In a hand-worked robot hand, this piece takes the pull of the user's finger to two rods that curl a robot finger. 100 a year, used indoors.

Datum: X forward from the palm's rear face, Y from the hand's centre line, Z up from the palm's flat side. Positions are for the piece fully forward.
- User's finger, up to 16 mm thick, centred at X −16.4, Y 23.5.
- A frame rail behind the palm fills Y 10.7 to 12.8.
- Guide channel: X 0 to 19.6, Y 17.75 to 21.65, ceiling at Z 5.0. Beside it a fixed lip, Y 16.2 to 17.75, has its top at Z 2.0 and must keep the piece from dropping out.
- Front pocket: X 19.6 to 42.1, Y 12.8 to 28.6, same ceiling, rear corners bevelled 1.6 mm.
- Two rods, 1.9 mm thick with ends of 2 mm radius, centred 3.05 mm either side of Y 20.7, on a 2 × 14 mm pin at X 40.0, Z 2.0.
- Travel 15 mm rearward, stopped at both ends. Pull 10 N, at times 30 N.

The pull runs the whole length of the piece, so I print it flat and solid in PLA, with the layers along the load. The ring has an 18 mm bore and is 22.8 mm outside. A flat at Y 13.1 clears the rail by 0.3 mm and leaves 1.4 mm of wall there. That is the weakest place: I estimate 33 MPa at 30 N, still to be tested.

The bar is 3.6 × 4.8 mm and lies 3.8 mm inside the ring's centre. At 30 N that offset bends it by 30 × 3.8 / 10.4 = 11 MPa, well below PLA's 45. A 14 mm radius blends the ring into the bar.

A flange 1.4 mm wide rides over the lip with 0.2 mm below and above. It is long enough to cover the lip at both ends of the stroke. It prints on support and is scraped flat.

The crosshead is 15.2 mm wide, so it can't enter the channel, and the pocket's end stops it. Two slots of 2.3 mm take the rods. The pin slides into a 2.05 mm hole, and the pocket's walls keep it in.

The part in build123d (millimetres):

```python
"""Index slider."""

import cmath
import math
from build123d import *

GAP = 0.3  # between pieces that pass each other
SIDE_GAP = 0.2  # beside an eye in its fork, and over and under a slider's flange
LEAD = 0.3
RUN_HOLE = 2.05  # drilled; every pin slides in by hand, and lies captive between two closed ends
DRILL_POINT = 0.3  # length of a drill's point over its diameter
PITCH = 20.7
FINGERS = {
    "index": dict(y=PITCH, x=50.7, brow=47.2, tip=52.5, pull=8.8),
    "middle": dict(y=0, x=52.0, brow=48.0, tip=53.7, pull=4.5),
    "little": dict(y=-PITCH, x=48.8, brow=46.2, tip=51.4, pull=1.4),
}
ROD_REAR = (-10.7, 2)
ROD_Y = (2.1, 4)
RING_X, RING_Y = -16.4, 23.5
RING_BORE, RING_D, RING_H = 18, 22.8, 3.4
RING_CROWN, BLEND_END, BLEND_ANGLE, BLEND_R = 0.35, -0.5, 30, 14
MIDDLE_RING_H, MIDDLE_BLEND_R = 4, 5  # the middle ring is higher, to make up for its two flats, and blends into both sides of its bar
BAR_Y, BAR_W, BAR_H = 19.7, 3.6, 4.8
FLANGE, FLANGE_Z = 1.4, 2.2  # square flange that rides on a keeper's lip, from the palm's rear face to the crosshead
HEAD_REAR, HEAD_Y, HEAD_NOSE = 34.6, 7.6, 2.1  # the crosshead is as high as the bar, and runs under the same ceiling
HEAD_CORNER = 1.6  # bevelled, to match the rear corners of its pocket
RAIL_Y = (10.7, 12.8)
END_RING_X = -58.2
LOW = (Align.CENTER, Align.CENTER, Align.MIN)


def outline(plane, *corners):
    """A closed outline, counter-clockwise through points (u, v) and round circles (u, v, r); a negative r is a hollow."""
    spots = [(complex(*c[:2]), c[2] if len(c) > 2 else 0) for c in corners]
    ahead = spots[1:] + spots[:1]
    normals = [(q - p) / abs(q - p) * cmath.exp(-1j * math.acos((r - s) / abs(q - p))) for (p, r), (q, s) in zip(spots, ahead)]
    uv = lambda c: (c.real, c.imag)
    with BuildSketch(plane) as sketch:
        with BuildLine():
            for (p, r), (q, s), before, n in zip(spots, ahead, normals[-1:] + normals, normals):
                if r:
                    sweep_by = math.copysign(cmath.phase(n / before if r > 0 else before / n) % math.tau, r)
                    ThreePointArc(uv(p + r * before), uv(p + r * before * cmath.exp(0.5j * sweep_by)), uv(p + r * n))
                Line(uv(p + r * n), uv(q + s * n))
        make_face()
    return sketch.sketch


def block(x, y, z):
    """A box between the pairs x, y and z."""
    return Solid.make_box(*(abs(b - a) for a, b in (x, y, z)), Plane(tuple(min(pair) for pair in (x, y, z))))


def bore(at, y0, y1, d, lead=LEAD, blind=False):
    """A pivot hole along Y, entered at y0 through a lead-in; a blind one ends in the drill's point."""
    r, depth = d / 2, abs(y1 - y0)
    mouth = Plane((at[0], y0, at[1]), x_dir=(0, math.copysign(1, y1 - y0), 0), z_dir=(1, 0, 0))
    with BuildPart() as hole:
        revolve(outline(mouth, (0, 0), (depth + blind * DRILL_POINT * d, 0), (depth, r), *dict.fromkeys([(lead, r), (0, r + lead)])), Axis(mouth.origin, mouth.x_dir))
    return hole.part


def ring(bore_d, outer_d, height, crown):
    """A finger ring of barrel section: both walls bulge by crown."""
    inner, outer = bore_d / 2, outer_d / 2
    with BuildPart() as part:
        with BuildSketch(Plane.XZ):
            with BuildLine():
                Line((inner + crown, 0), (outer - crown, 0))
                ThreePointArc((outer - crown, 0), (outer, height / 2), (outer - crown, height))
                Line((outer - crown, height), (inner + crown, height))
                ThreePointArc((inner + crown, height), (inner, height / 2), (inner + crown, 0))
            make_face()
        revolve(axis=Axis.Z)
    return part.part


def crosshead_plan(rear, front, y, half):
    """The plan of a crosshead or of its pocket, with bevelled rear corners."""
    return outline(Plane.XY, (rear, y - half + HEAD_CORNER), (rear + HEAD_CORNER, y - half), (front, y - half), (front, y + half), (rear + HEAD_CORNER, y + half), (rear, y + half - HEAD_CORNER))


def bar_line(f):
    """Where a slider's bar runs, and the sides on which it has a flange."""
    way = (f["y"] > 0) - (f["y"] < 0)
    return way * BAR_Y, (-way,) if way else (-1, 1)


f = FINGERS["index"]

y, flanges = bar_line(f)
ring_y, pin = RING_Y * y / BAR_Y, (f["x"] + ROD_REAR[0], ROD_REAR[1])
start, nose, rim_r = RING_X + RING_BORE / 2 - 0.6, pin[0] + HEAD_NOSE, RING_D / 2 - RING_CROWN - 0.1
if y:  # an outer ring overhangs its bar, and blends into it on that side
    height, blends = RING_H, [(-flanges[0], BLEND_ANGLE, BLEND_END, BLEND_R)]
else:
    height, angle = MIDDLE_RING_H, math.asin((BAR_W / 2 + MIDDLE_BLEND_R) / (rim_r + MIDDLE_BLEND_R))
    blends = [(s, math.degrees(angle), RING_X + (rim_r + MIDDLE_BLEND_R) * math.cos(angle), MIDDLE_BLEND_R) for s in (1, -1)]
with BuildPart() as part:
    add(block((start, HEAD_REAR), (y - BAR_W / 2, y + BAR_W / 2), (0, BAR_H)))
    for s in flanges:  # each runs out into the bar at 45 degrees
        root, rim = y + s * BAR_W / 2, y + s * (BAR_W / 2 + FLANGE)
        extrude(outline(Plane.XY.offset(FLANGE_Z), *[(-FLANGE, root), (HEAD_REAR, root), (HEAD_REAR, rim), (0, rim)][::s]), BAR_H - FLANGE_Z, dir=(0, 0, 1))
    for out, angle, end, radius in blends:
        rim, flank = Vector(RING_X, ring_y) + Vector(rim_r, 0).rotate(Axis.Z, out * angle), (end, y + out * BAR_W / 2)
        with BuildSketch():
            with BuildLine():
                Polyline(rim, (RING_X, ring_y), (end, y), flank)
                RadiusArc(flank, rim, out * radius)
            make_face()
        extrude(amount=height, dir=(0, 0, 1))
    with Locations((RING_X, ring_y)):
        Cylinder(RING_BORE / 2 + 1.5, BAR_H, align=LOW, mode=Mode.SUBTRACT)
        add(ring(RING_BORE, RING_D, height, RING_CROWN))
    for s in (1, -1):  # flats where the ring passes a rail
        add(block((END_RING_X, start), (s * (RAIL_Y[0] - SIDE_GAP), s * (RAIL_Y[1] + GAP)), (0, BAR_H)), mode=Mode.SUBTRACT)
    extrude(crosshead_plan(HEAD_REAR, nose, f["y"], HEAD_Y), BAR_H, dir=(0, 0, 1))
    lower, upper = part.faces().sort_by(Axis.X)[-1].edges().filter_by(Axis.Y).sort_by(Axis.Z)
    chamfer(lower, 0.6)
    chamfer(part.edges().filter_by(Axis.Y).sort_by_distance(upper.center())[0], 1)
    for s in (1, -1):
        add(block((pin[0] - ROD_REAR[1] - GAP, nose), (f["y"] + s * (ROD_Y[0] - SIDE_GAP), f["y"] + s * (ROD_Y[1] + SIDE_GAP)), (0, BAR_H)), mode=Mode.SUBTRACT)
    # the walls of the crosshead's pocket close both ends of the rods' pin
    add(bore(pin, f["y"] - HEAD_Y, f["y"] + HEAD_Y, RUN_HOLE), mode=Mode.SUBTRACT)

result = part.part
```
